On each side of a machine guard, a hood stands out over the open front. We need the short level member that ties the hood's upright to the guard's front post: 200 a year.

Both uprights are 30 mm square slotted aluminium, and their facing sides are 150 mm apart. An M8 × 35 screw comes through each one on the member's axis and reaches 14 mm past its face. A 5 mm clear pane stands on the member, and its lower edge needs a groove at least 8.5 mm deep. From below, a sloping brace meets it 131 mm from the front post and is held by an M5 screw; allow for some adjustment along the member.

About 3 kg of hood hangs on each side. The guard is indoors.

A groove on top and an adjustable fixing below are both what slotted profile offers, so the member is a piece of 30 × 30 profile in 6063-T6. It is sawn to 150 mm. The upper slot is 9 mm deep and takes the pane's edge; the lower one takes a slot nut for the brace. Nothing needs milling.

Both ends are tapped M8 in the core, 18 mm deep, so the 14 mm of screw does not bottom. If the brace were missing, 30 N at the far end would make 4.5 N m. The profile would tip about its edge, 15 mm from the axis, and pull the screw with 300 N, which eleven turns of M8 hold easily. The sawn ends must be square, because they set the hood upright parallel to the post.

The model, in build123d:

```python
"""Stub rail, drawn on end: its length runs along z, with the origin at its middle. Its four sides are alike, so any slot may lie on top."""

import math
from collections import namedtuple
from functools import cache
from build123d import *

DRAFT = 1.5
LEAD_IN = 0.5
PITCH = {3: 0.5, 4: 0.7, 5: 0.8, 6: 1, 8: 1.25, 10: 1.5, 16: 2}
PROFILE, SLOT, SLOT_LIP, SLOT_DEPTH, PROFILE_CORE = 30, 8.2, 2.2, 9, 6.8
OVERHANG = 180
STUB = OVERHANG - PROFILE
Cut = namedtuple("Cut", "kind up at size top floor")
WAYS = {"+X": (1, 0, 0), "-X": (-1, 0, 0), "+Y": (0, 1, 0), "-Y": (0, -1, 0), "+Z": (0, 0, 1), "-Z": (0, 0, -1)}
ORIGIN = [(0, 0)]


def on(up, level, at=(0, 0), turn=0):
    """The place whose z points along up, at that level on its axis and at those coordinates on the two others."""
    point = list(at)
    point.insert("XYZ".index(up[1]), level)
    return Plane(point, (0, 0, 1) if up[1] == "X" else (1, 0, 0), WAYS[up]).location * Rot(0, 0, turn)


def broken(profile):
    """A turned outline (r, z), with each corner (r, z, c) broken by a chamfer c."""
    points = []
    for k, (r, z, *edge) in enumerate(profile):
        for other in (profile[k - 1], profile[(k + 1) % len(profile)]) if edge else ():
            share = edge[0] / math.dist((r, z), other[:2])
            points.append((r + (other[0] - r) * share, z + (other[1] - z) * share))
        if not edge:
            points.append((r, z))
    return points


def turned(profile):
    """An outline (r, z), revolved about z."""
    with BuildPart() as part:
        with BuildSketch(Plane.XZ):
            add(outline(broken(profile)))
        revolve(axis=Axis.Z)
    return part.part


def outline(points, radius=0):
    """A polygon with rounded corners."""
    area = sum(a[0] * b[1] - a[1] * b[0] for a, b in zip(points, [*points[1:], points[0]]))
    with BuildSketch() as sketch:
        Polygon(*(points if area > 0 else points[::-1]), align=None)
        if radius:
            fillet(sketch.vertices(), radius)
    return sketch.sketch


def oblong(width, height, radius, at=(0, 0)):
    with BuildSketch() as sketch:
        with Locations(at):
            RectangleRounded(width, height, radius)
    return sketch.sketch


def drafted(sketch, start, end, edge=0, axis="Y", draft=DRAFT):
    """A sketch drawn along y or z from start to end, narrowing by the draft, with a radius on its far edge."""
    with BuildPart() as part:
        extrude(sketch, abs(end - start), taper=draft)
        if edge:
            fillet(part.faces().sort_by(Axis.Z)[-1].edges(), edge)
    solid = part.part.mirror(Plane.XY) if (end > start) == (axis == "Y") else part.part
    return solid.moved(on("-Y" if axis == "Y" else "+Z", start))


@cache
def cutter(kind, size, depth):
    """The room that one feature leaves, from z = 0 down."""
    if kind in ("face", "pocket"):
        return drafted(oblong(size[0], size[1], size[2] if kind == "pocket" else 1), -depth, 0, axis="Z", draft=0)
    if kind == "keyseat":
        with BuildSketch() as slot:
            SlotOverall(size[1], size[0], rotation=90)
        return drafted(slot.sketch, -depth, 0, axis="Z", draft=0)
    if kind == "spigot":
        r, far = size[0] / 2, size[1] / 2
        return turned([(r - LEAD_IN, 0), (far, 0), (far, -depth), (r, -depth), (r, -LEAD_IN)])
    if kind == "groove":
        return turned([(size[0] / 2, 0), (size[1] / 2 + LEAD_IN, 0), (size[1] / 2, -LEAD_IN), (size[1] / 2, -depth), (size[0] / 2, -depth)])
    r = size / 2
    if kind == "tap":
        core, end = r - PITCH[size] / 2, depth + 2 * PITCH[size]
        return turned([(0, 0), (r, 0), (r, -depth), (core, -depth), (core, -end), (0, -end - core * math.tan(math.radians(20)))])
    if kind == "sink":
        return turned([(0, 0), (r, 0), (0, -r)])
    if kind == "seat":
        return turned([(0, 0), (r + LEAD_IN, 0), (r, -LEAD_IN), (r, -depth), (0, -depth)])
    if kind == "dowel":
        return turned([
            (0, 0), (r, 0), (r, -depth), (r - 0.1, -depth), (r - 0.1, -depth - 1), (0, -depth - 1 - (r - 0.1) * math.tan(math.radians(20)))
        ])
    return turned([(0, 0), (r, 0), (r, -depth), (0, -depth)])


def machine(cuts):
    """Takes the features off the part being built.

    tap and dowel are blind; thread, drill and ream go through; a port is a thread in a profile's core; a seat is a bore that fits.
    """
    for cut in cuts:
        tool = cutter(cut.kind, cut.size, abs(cut.top - cut.floor))
        with Locations(*[on(cut.up, cut.top, at, 90 * (cut.up[1] == "X")) for at in cut.at]):
            add(tool, mode=Mode.SUBTRACT)


def pierced(sketch, *holes):
    """A flat with round holes, each set given as (places, diameter)."""
    with BuildSketch() as flat:
        add(sketch)
        for places, diameter in holes:
            with Locations(*places):
                Circle(diameter / 2, mode=Mode.SUBTRACT)
    return flat.sketch


def profile_points():
    """The outline of slotted profile 30 x 30, slot 8."""
    h, mouth = PROFILE / 2, SLOT / 2
    half = [(h - SLOT_DEPTH, 4), (h - 4.7, 8.25), (h - SLOT_LIP, 8.25), (h - SLOT_LIP, mouth), (h, mouth), (h, h - 2), (h - 0.6, h - 0.6)]
    side = [(x, -y) for x, y in half[-2::-1]] + half
    return [point for c, s in ((1, 0), (0, 1), (-1, 0), (0, -1)) for point in [(c * x - s * y, s * x + c * y) for x, y in side]]


def mitre(level, angle):
    """Cuts the part being built off across z at that level; the cut rises with x by the angle."""
    normal = (-math.sin(math.radians(angle)), 0, math.cos(math.radians(angle)))
    split(bisect_by=Plane((0, 0, level), z_dir=normal), keep=Keep.BOTTOM if level > 0 else Keep.TOP)


Bar = namedtuple("Bar", "start end cuts mitres", defaults=((), (0, 0)))


def extrusion(sketch, bar):
    with BuildPart() as part:
        extrude(sketch, max(-bar.start, bar.end) + PROFILE, both=True)
        mitre(bar.start, bar.mitres[0])
        mitre(bar.end, bar.mitres[1])
        machine(bar.cuts)
    return part.part


def rail(length, cuts=()):
    """A profile with both ends tapped M8."""
    return Bar(
        -length / 2, length / 2,
        [*(Cut("port", up, ORIGIN, 8, side * length / 2, side * (length / 2 - 18)) for up, side in (("+Z", 1), ("-Z", -1))), *cuts]
    )


STUB_RAIL = rail(STUB)
bar = STUB_RAIL

result = extrusion(pierced(outline(profile_points()), (ORIGIN, PROFILE_CORE)), bar)
```
